Right half of the body of a driving toy chameleon; indoor use, 100,000 a year. X runs back from the nose, Y right from the centre plane, Z up from the floor (mm).
- Left half: meets it at Y 0.
- Head: nods 5.8° about X 75, Z 49 on a 4.6 bore that starts at Y 32.3. A cam of radius 7, centred at X 42, Y 30.5, Z 71.5, rests on this part with about 2 N. Four leads of 1 mm run from the head into the body through the top of the neck.
- Two legs: 4.4 pegs at X 117 and 165, Z 44, swinging ±10°. A second 4.4 peg on each, 8.5 below the first, swings with the leg and carries a tie rod inside the body.
- Wheel: 32 across, X 107, Z 16, Y 31.5 to 39.
- Wheel gearbox: 4.7 wells at X 101.5, Z 42 and X 126.3, Z 50.3, opening at Y 26.5.
- Tail: upright 4 mm pins at X 197, Z 28 to 54.
- Tail motor: 10 x 12 x 24 upright at X 176, from Z 48.
- Back cover: tabs 6 x 1.5 at X 128.5 and 155, Z 76; 25 N down on the pair.
- Belly: 2.2 screws from below at X 130, Y 33.5 and X 180.3, Y 26.4.
- Loose discs in the mouth must stay out of the body.

Nearly everything here is trapped between two halves, so I split the body on the centre plane and mould it in ABS with a 1.6 mm wall. Sleeves, pegs and shelves all stand along Y and draw with the core. Only the pilots for the belly screws run upward, and they take a slide.

The tail pins and the tail motor sit in half sockets that the left shell completes. Pegs enter the gearbox wells and hold the gearbox in the body without further screws. Each leg turns in a 4.8 bore at the bottom of a hollow in the flank.

For the head, a hollow trunnion 8.3 long stands on the neck. From the same post an arm, 3 mm thick and deeper toward its root, reaches forward under the cam and ends in a ball nose of 1.7 radius. With 2 N on the nose it sees about 4 MPa. A wall across the neck stops loose discs. The cross screws lie in wells on this side.

The model, in FreeCAD:

```python
"""Body right. Drawn as a left half, toward -Y, and mirrored to the right at the end."""

import math
import FreeCAD as App
import Part
from FreeCAD import Vector

WALL, RIB = 1.6, 1.4  # shell wall, rib at its free edge
DRAFT, LEAST_DRAFT, SHUT_DRAFT = 0.7, 0.55, 3  # degrees on ribs and bosses, on long posts and bores, and on edges along which steel shuts on steel
GAP = 0.3
PILOT, CLEAR, WELL, BOSS = 1.7, 2.4, 4.6, 4.4  # for tapping screws of 2.2: pilot, clearance, head well, boss
SCREW = 6.5
PEG, PEG_BORE = 4.4, 4.8  # moulded pivot and its bearing
TAB_W = 6
TAB_T = 1.5
LEAD, SPIGOT, DOWEL, DOWEL_L = 0.5, 1, 2.6, 3  # lead-in of a socket; how far a screw post enters its well; locating pin of a shell
GATE_PAD, GATE_PAD_D = (2.9, 0), 1.8  # how far and which way from the sleeve's middle
SCREW_SEAT = SPIGOT + WALL
SIDE = App.Placement(Vector(0, 0, 0), App.Rotation(Vector(1, 0, 0), 90))  # sketch plane of the left shells: x, z, and height toward -Y


def toward(point, length, angle):
    return point[0] + length * math.cos(math.radians(angle)), point[1] + length * math.sin(math.radians(angle))


def frame(origin, x_dir, z_dir):
    return App.Placement(origin, App.Rotation(x_dir, z_dir.cross(x_dir), z_dir, "ZXY"))


ROOT, TONGUE_SLOPE = (62, 0, 53), 6
MOUTH = App.Placement(Vector(*ROOT), App.Rotation(Vector(0, 1, 0), -TONGUE_SLOPE))
SHAFT_Z = 20.5
CRANK_X = -6
EYE_YAW = 21
NOD_AT = (75, 49)
TRUNNION_L = 8.3
ARM_Y, ARM_NOSE = (29, 32), 1.7  # the head rests by its cam on the ball nose of this arm
CAM_R = 7
CAM_AT = sum(ARM_Y) / 2 / math.cos(math.radians(EYE_YAW))
TRUNK = [(140, 9.5, 5), (120, 9.7, 4.6), (103, 11.5, 3.6), (91, 15.6, 2.8), (81, 21.8, 2.2), (70.5, 30.5, 1.9), (67, 42, 1.8), (70, 52, 1.8), (80, 59.5, 1.8),
         (94.5, 67.5, 1.9), (107, 76, 2), (121, 83.8, 2.1), (133, 88, 2.1), (146, 89, 2.1), (160, 86.8, 2.1), (173, 82.5, 2.1), (183, 77.3, 2.1), (192, 70.2, 2.1),
         (199, 62.3, 2.1), (204, 52.5, 2.2), (205.3, 41, 2.3), (203.3, 30, 2.4), (198, 22, 2.7), (189, 14.5, 3.2), (176, 10.3, 4.2), (160, 9.5, 5)]
TRUNK_CROWN, TRUNK_HALF = (140, 46), 47
COLLAR_T = 1.8
COLLAR = [(60, 8), (60, 78), (93, 78), (96, 68), (98.8, 63), (99.2, 57.8), (94, 51), (90.6, 44), (89.7, 34.7), (82.5, 36.7), (79.5, 30.8), (82, 25.5), (80, 8)]
NECK_MOUTH = [(35, 15), (35, 75), (89.2, 75), (89.2, 61.8), (86.4, 57.6), (72.7, 57.6), (72.7, 15)]
THROAT_X = 74  # back of the wall across the neck, which keeps caught discs out of the body
NECK_NOTCH_AT, NECK_SLOPE = (85, 60), 30  # a notch square to the top of the neck blunts the edges where that mouth breaks through
NECK_NOTCH = [(-7, 2), (-5, -6), (-1.5, -13.5), (1.5, -13.5), (5, -6), (5.6, 2)]
SEAM_X, SEAM_CHEST, SEAM_Z, SEAM_REAR = 86.5, 28, 19.5, 26  # between the shells and the chassis
SEAM = [(SEAM_X - 1.2, 0), (SEAM_X, 20.5), (93.6, SEAM_CHEST), (98, SEAM_CHEST), (101, SEAM_Z), (170, SEAM_Z), (176, SEAM_REAR), (215, SEAM_REAR), (215, 0)]
BODY_SCREWS, BODY_DOWELS = [(82, 52), (189.5, 57.5)], [(82, 28.5)]
CHASSIS_SCREWS = [(130, 33.5, SEAM_Z), (180.3, 26.4, SEAM_REAR)]
COVER = [(100.5, 0), (102, 9), (105.5, 19), (110.5, 24.5), (116, 22.5), (121, 15), (128.5, 11), (135.5, 16), (142, 22), (147, 18.5), (151, 12), (158, 11.5), (163.5, 15),
         (169, 17.5), (173, 14), (177, 10), (184, 9.5), (191, 7.5), (195, 0)]  # wavy edge of the back cover: x, half width
COVER_LOW = 61.5
COVER_FEET, FOOT_Z, FOOT_Y = (128.5, 155), 76, (9.6, 14.5)  # feet that the shells trap: x, underside, ankle and socket
AXLE = (107, 16)
ARCH_R = 17.6
COVER_Y = 26.5
GEARBOX_SCREWS = [(101.5, 42), (126.3, 50.3)]
HIPS = (117, 165)
HIP_Z = 44
LEG_Y = 40.2
POCKET = [(0, 9), (6, 7.3), (9.6, 1), (11.5, -10), (13.1, -22), (14.4, -38), (-8, -46), (-30.5, -38), (-27.2, -22), (-22, -10), (-15.5, 0), (-8, 6.5)]
POCKET_Y = LEG_Y - GAP
PEG_END = 34.8
ROD_DROP = 8.5
STEP_R = 5.2
STEP_L = math.dist((HIPS[0], HIP_Z), AXLE)
TAIL_X = 197
TAIL_Z = (30.1, 51.5)
TAIL_GAP_Y = 15.8
TAIL_PIN = 4
TAIL_MOTOR_X, TAIL_MOTOR_Z, N20_SIZE = 176, 48, (10, 12, 24)  # N20 gear motor


def side_at(x, z, h=0):
    return Vector(x, -h, z)


def rod(start, end, d):
    start, end = Vector(start), Vector(end)
    return Part.makeCylinder(d / 2, (end - start).Length, start, end - start)


def peg(root, tip, d, draft=DRAFT):
    """A boss or a cored hole, d across at its tip and wider toward its root."""
    length = (tip - root).Length
    return Part.makeCone(d / 2 + length * math.tan(math.radians(draft)), d / 2, length, root, tip - root)


def pointed(root, tip, d, draft=DRAFT):
    """A peg with a lead-in."""
    neck = tip + (root - tip).normalize() * (2 * LEAD)
    return peg(root, neck, d, draft).fuse(peg(neck, tip, d - 2 * LEAD, math.degrees(math.atan(0.5))))


def grown(points, by):
    """The corners of an outline, moved outward."""
    p = [Vector(q[0], q[1], 0) for q in points]
    turn = math.copysign(1, sum(a.cross(b).z for a, b in zip(p, p[1:] + p[:1])))
    normals = [(b - a).normalize().cross(Vector(0, 0, turn)) for a, b in zip(p, p[1:] + p[:1])]
    return [q + (a + b) * (by / (1 + a.dot(b))) for q, a, b in zip(p, normals[-1:] + normals, normals)]


def polygon_face(points):
    return Part.Face(Part.makePolygon([*points, points[0]]))


def prism(plane, points, start, end, draft=0.0):
    """An outline at height start, drawn to height end; a positive draft narrows it on the way."""
    low = [Vector(p[0], p[1], start) for p in points]
    if draft:
        high = [p + Vector(0, 0, end) for p in grown(low, -abs(end - start) * math.tan(math.radians(draft)))]
        sides = [(low[k - 1], low[k], high[k], high[k - 1]) for k in range(len(low))]
        solid = Part.Solid(Part.Shell([polygon_face(corners) for corners in (low, high, *sides)]))
    else:
        solid = polygon_face(low).extrude(Vector(0, 0, end - start))
    return solid.transformed(plane.toMatrix())


def box(plane, u, v, start, end, draft=0.0):
    return prism(plane, [(u[0], v[0]), (u[1], v[0]), (u[1], v[1]), (u[0], v[1])], start, end, draft)


def about(middle, size):
    return middle - size / 2, middle + size / 2


def both_sides(points):
    """A half outline from the centre line back to it, with its mirror image."""
    return [*points, *((p[0], -p[1]) for p in points[-2:0:-1])]


def socket(plane, w, t, depth):
    """A sleeve for a flat tab, from its flared mouth on the plane to the shell's wall."""
    sleeve = box(plane, about(0, w + 2 * RIB), about(0, t + 2 * RIB), 0, depth, -DRAFT)
    sleeve = sleeve.cut(box(plane, about(0, w + 0.12), about(0, t + 0.12), 0, depth + 1, DRAFT))
    return sleeve.cut(box(plane, about(0, w + 2 * LEAD), about(0, t + 2 * LEAD), 0, 1, 30))


def screw_wells(places, depth, wall=0.0):
    """Right shell: the wells that the cross screws lie in, with wall added round them."""
    return [peg(side_at(*p, depth), side_at(*p, SCREW_SEAT * (1 - wall / RIB)), WELL + 2 * wall, LEAST_DRAFT) for p in places]


def screw_holes(places, depth):
    seats = [peg(side_at(*p), side_at(*p, SPIGOT), BOSS - 0.54, 15) for p in places]
    return [*screw_wells(places, depth), *seats, *(rod(side_at(*p, -1), side_at(*p, SCREW_SEAT + 1), CLEAR) for p in places)]


def gate_pad(dowel):
    """A lobe on a right shell's first sleeve takes the gate, where nothing of the left shell lies against it."""
    return toward(dowel, *GATE_PAD)


def dowel_posts(places, depth):
    """Between the screws: plain posts in the left shell, sleeves in the right."""
    sleeves = [peg(side_at(*p, depth), side_at(*p), DOWEL + 2.4).cut(peg(side_at(*p), side_at(*p, DOWEL_L + 2), DOWEL)) for p in places]
    pad = gate_pad(places[0])
    return [sleeves[0].fuse(peg(side_at(*pad, depth), side_at(*pad), GATE_PAD_D)), *sleeves[1:]]


def inset(rings, wall, cap):
    """Rings of points, moved inward square to their surface; the first stays on the parting, the last parallel to the cap."""
    moved, last = [], len(rings) - 1
    for k, ring in enumerate(rings):
        moved.append([])
        for i, p in enumerate(ring):
            along = (ring[(i + 1) % len(ring)] - p).normalize() + (p - ring[i - 1]).normalize()
            legs = [(rings[j + 1][i] - rings[j][i]).normalize() for j in (max(k - 1, 0), min(k, last - 1))]
            a, b = [along.cross(leg).normalize() for leg in legs]
            if k == last:
                q = p - cap * wall
            else:
                q = p + (a + b) * (wall / (1 + a.dot(b)))
            moved[-1].append(q if k else Vector(q.x, q.y, 0))
    return moved


def closed_spline(points, parameters):
    curve = Part.BSplineCurve()
    curve.interpolate(Points=points, PeriodicFlag=True, Parameters=parameters)
    return Part.Wire([curve.toShape()])


def lofted(rings):
    parameters = [0.0]
    for i in range(len(rings[0])):
        step = sum((ring[(i + 1) % len(ring)] - ring[i]).Length for ring in rings) ** 0.75
        parameters.append(parameters[-1] + step)
    return Part.makeLoft([closed_spline(ring, parameters) for ring in rings], True, False, False, 8)


def pillow(outline, crown, height, wall=0.0, draft=2.0, count=12):
    """A dome on a clockwise outline of (u, v, fullness), highest over crown."""
    rings = []
    spokes = [(Vector(u - crown[0], v - crown[1], 0), n) for u, v, n in outline]
    for k in range(count + 1):
        rise = math.sin(math.radians(87) * k / count)
        lean = rise * height * math.tan(math.radians(draft))
        rings.append([Vector(*crown, height * rise) + out * (math.sqrt(1 - rise ** n) * (1 - lean / out.Length)) for out, n in spokes])
    return lofted(inset(rings, wall, Vector(0, 0, 1)) if wall else rings)


def eye_axis(side):
    """The axis of the eye's shaft, which carries the cam, from the centre plane outward; x points down."""
    yaw = math.radians(EYE_YAW)
    out = MOUTH.Rotation.multVec(Vector(-math.sin(yaw), side * math.cos(yaw), 0))
    return frame(MOUTH.multVec(Vector(CRANK_X, 0, SHAFT_Z)), MOUTH.Rotation.multVec(Vector(0, 0, -1)), out)


def trunk(wall=0.0):
    """The left half of body and neck."""
    return pillow(TRUNK, TRUNK_CROWN, TRUNK_HALF, wall).transformed(SIDE.toMatrix())


def leg_pockets(wall=0.0):
    """The hollows in the left flank in which the legs swing."""
    rings = [[p + Vector(0, 0, h) for p in grown(POCKET, wall + (h - POCKET_Y) * 0.05)] for h in (POCKET_Y - wall, TRUNK_HALF + 5)]
    front = lofted(rings)
    rear = front.mirror(Vector(0, 0, 0), Vector(1, 0, 0))
    return [pocket.transformed(App.Placement(Vector(x, 0, HIP_Z), SIDE.Rotation).toMatrix()) for x, pocket in zip(HIPS, (front, rear))]


def flank(wall=0.0):
    body = trunk(wall)
    for pocket in leg_pockets(wall):
        body = body.cut(pocket)
    return body


def cover_edge(grow=0.0):
    """The wavy outline of the back cover, upright and a little narrower at the top."""
    parameters = [float(k) for k in range(2 * len(COVER) - 1)]
    wires = []
    for z, by in ((COVER_LOW, 0.25), (COVER_LOW + 40, -0.25)):
        wires.append(closed_spline([p + Vector(0, 0, z) for p in grown(both_sides(COVER), grow + by)], parameters))
    return Part.makeLoft(wires, True, True)


def under_seam():
    """The chassis' share of the left half; the seam has its nominal height at the screws."""
    return prism(SIDE, grown(SEAM, 0.4), -2, 58, DRAFT)


def tail_window():
    low, high, y = TAIL_Z[0] - GAP, TAIL_Z[1] + 0.4, TAIL_GAP_Y
    outline = [(2, low - 0.1), (2, high + 0.1), (-7, high - 0.1), (-12.5, high - 1.3), (-y, high - 6), (-y, low + 0.3)]
    across = frame(Vector(0, 0, 0), Vector(0, 1, 0), Vector(1, 0, 0))
    return prism(across, outline, TAIL_X - 2, TAIL_X + 15)


def upper_windows():
    """Openings of the left shell for the back cover and toward the head."""
    slope = App.Placement(side_at(*NECK_NOTCH_AT), App.Rotation(Vector(0, 1, 0), -NECK_SLOPE))
    notch = prism(slope, NECK_NOTCH, -3, 6)
    return [cover_edge(0.1), prism(SIDE, NECK_MOUTH, -2, 40, SHUT_DRAFT), notch]


def body_windows():
    """Openings of the left shell that its core forms: belly, wheel arch, back, neck and tail."""
    arch = peg(side_at(*AXLE, -2), side_at(*AXLE, 50), 2 * (ARCH_R - 0.2))
    return [under_seam(), arch, *upper_windows(), tail_window()]


def lug_pilots(below=1):
    """Pilots of the chassis screws in the left shell, formed by a slide."""
    return [rod((x, -y, z - below), (x, -y, z + SCREW - 0.5), PILOT) for x, y, z in CHASSIS_SCREWS]


def body_fittings():
    """What stands on the inside of either shell."""
    deep = TRUNK_HALF + 1
    fittings = [box(SIDE, (THROAT_X - 10, THROAT_X), (0, 90), 0, deep, -DRAFT)]
    for x, y, z in CHASSIS_SCREWS:
        fittings.append(box(SIDE, about(x, BOSS), (z - 1, z + 7.2), y - 2.6, deep, -DRAFT))
    for p in GEARBOX_SCREWS:  # pegs that enter the wells of the gear covers
        post = peg(side_at(*p, deep), side_at(*p, COVER_Y), 6.2).fuse(pointed(side_at(*p, COVER_Y), side_at(*p, COVER_Y - 3.5), WELL - 0.1))
        fittings.append(post.cut(peg(side_at(*p, COVER_Y - 4), side_at(*p, deep), 1.6)))
    for x in HIPS:
        fittings.append(peg(side_at(x, HIP_Z, POCKET_Y), side_at(x, HIP_Z, PEG_END + 0.2), PEG_BORE + 2 * RIB))
    for x in COVER_FEET:
        fittings.append(socket(App.Placement(side_at(x, FOOT_Z + TAB_T / 2, FOOT_Y[1]), SIDE.Rotation), TAB_W, TAB_T, 20))
    # Shelves with half sockets for the tail's pins and the tail motor
    for z in (TAIL_Z[0] - 0.9 - RIB / 2, TAIL_Z[1] + 1 + RIB / 2):
        shelf = box(SIDE, (TAIL_X - 3.5, TAIL_X + 12), about(z, RIB), 0, 30, -LEAST_DRAFT)
        fittings.append(shelf.cut(rod((TAIL_X, 0, z - 3), (TAIL_X, 0, z + 3), TAIL_PIN + GAP)))
    shelves = [box(SIDE, about(TAIL_MOTOR_X, N20_SIZE[0] + 4), (z - RIB, z), 0, deep, -LEAST_DRAFT) for z in (TAIL_MOTOR_Z - 0.1, TAIL_MOTOR_Z + 12)]
    fittings.append(shelves[0].cut(rod((TAIL_MOTOR_X, 0, 0), (TAIL_MOTOR_X, 0, 90), 4.1)))
    notch = box(SIDE, about(TAIL_MOTOR_X, N20_SIZE[0] + 0.2), (0, 90), -1, N20_SIZE[1] / 2 + 0.05, LEAST_DRAFT)
    fittings.append(shelves[1].cut(notch).cut(box(SIDE, about(TAIL_MOTOR_X, N20_SIZE[0] + 1.6), (0, 90), 0, 2, 30)))
    return fittings


def neck_core():
    """The hollow of the post that carries a trunnion, and of the trunnion."""
    (x, z), top = NOD_AT, ARM_Y[1] - WALL
    post = box(SIDE, (x - 1.1, x + 1.6), about(z, 5.2), top, 0, -DRAFT)
    return post.fuse(peg(side_at(x, z, top - 1), side_at(x, z, top + TRUNNION_L), 1.8))


def nod_arm():
    """Reaches from the neck into the head, to under the cam."""
    nose = eye_axis(-1).multVec(Vector(0, 0, CAM_AT)) - MOUTH.Rotation.multVec(Vector(0, 0, CAM_R + ARM_NOSE))
    x_dir = side_at(NOD_AT[0] - nose.x, NOD_AT[1] - nose.z).normalize()
    plane = frame(Vector(nose.x, 0, nose.z), x_dir, Vector(0, -1, 0))
    ends = [plane.inverse().multVec(side_at(NOD_AT[0] - 2.2, NOD_AT[1] + z)) for z in (-3.7, 3)]
    blade = prism(plane, [(4, 1.2), (4, -1.2), *((p.x, p.y) for p in ends), (ends[1].x - 10, 1.3)], *ARM_Y)

    def at(u, v):
        return plane.multVec(Vector(u, v, sum(ARM_Y) / 2))

    r, c = ARM_NOSE, ARM_NOSE * math.sqrt(0.5)
    profile = Part.Wire([
        Part.Arc(at(-r, 0), at(-c, -c), at(0, -r)).toShape(),
        Part.LineSegment(at(0, -r), at(8, -r)).toShape(),
        Part.Arc(at(8, -r), at(8 + c, -c), at(8 + r, 0)).toShape(),
        Part.LineSegment(at(8 + r, 0), at(-r, 0)).toShape(),
    ])
    finger = Part.Face(profile).revolve(nose, x_dir, 360)
    return blade.fuse(finger).removeSplitter()


def swing(x):
    # room for the peg that carries the tie rod
    half, r, z = (2 * ROD_DROP * STEP_R / STEP_L + 0.4) / 2, (PEG_BORE + 0.6) / 2, HIP_Z - ROD_DROP
    a, b = side_at(x - half, z - r, PEG_END), side_at(x + half, z - r, PEG_END)
    c, d = side_at(x + half, z + r, PEG_END), side_at(x - half, z + r, PEG_END)
    slot = Part.Wire([
        Part.LineSegment(a, b).toShape(),
        Part.Arc(b, side_at(x + half + r, z, PEG_END), c).toShape(),
        Part.LineSegment(c, d).toShape(),
        Part.Arc(d, side_at(x - half - r, z, PEG_END), a).toShape(),
    ])
    return Part.Face(slot).extrude(Vector(0, PEG_END - LEG_Y, 0))


def body_wall():
    """What both body shells have in common."""
    room = flank(WALL)
    for fitting in body_fittings():
        room = room.cut(fitting)
    shell = trunk()
    shell = shell.fuse(trunk(-COLLAR_T).common(prism(SIDE, COLLAR, -1, 40, 1.5)))
    shell = shell.fuse(box(SIDE, (NOD_AT[0] - 4, NOD_AT[0] + 3), about(NOD_AT[1], 8), ARM_Y[1], 2, -DRAFT))  # post and trunnion for the head
    shell = shell.fuse(pointed(side_at(*NOD_AT, ARM_Y[1]), side_at(*NOD_AT, ARM_Y[1] + TRUNNION_L), PEG - 0.06, LEAST_DRAFT))
    shell = shell.removeSplitter()
    holes = [rod(side_at(x, HIP_Z, PEG_END), side_at(x, HIP_Z, LEG_Y), PEG_BORE) for x in HIPS]
    holes += [swing(x) for x in HIPS]
    for hollow in (room, *leg_pockets(), neck_core(), *body_windows(), *holes, *lug_pilots()):
        shell = shell.cut(hollow)
    return shell.removeSplitter()


shell = body_wall()
within = trunk(WALL / 2)
for boss in [*screw_wells(BODY_SCREWS, 34, RIB), *dowel_posts(BODY_DOWELS, 30)]:
    shell = shell.fuse(boss.common(within))
shell = shell.fuse(nod_arm()).removeSplitter()
for hole in screw_holes(BODY_SCREWS, 36):
    shell = shell.cut(hole)

result = shell.removeSplitter().mirror(Vector(0, 0, 0), Vector(0, 1, 0))
Part.show(result)
```
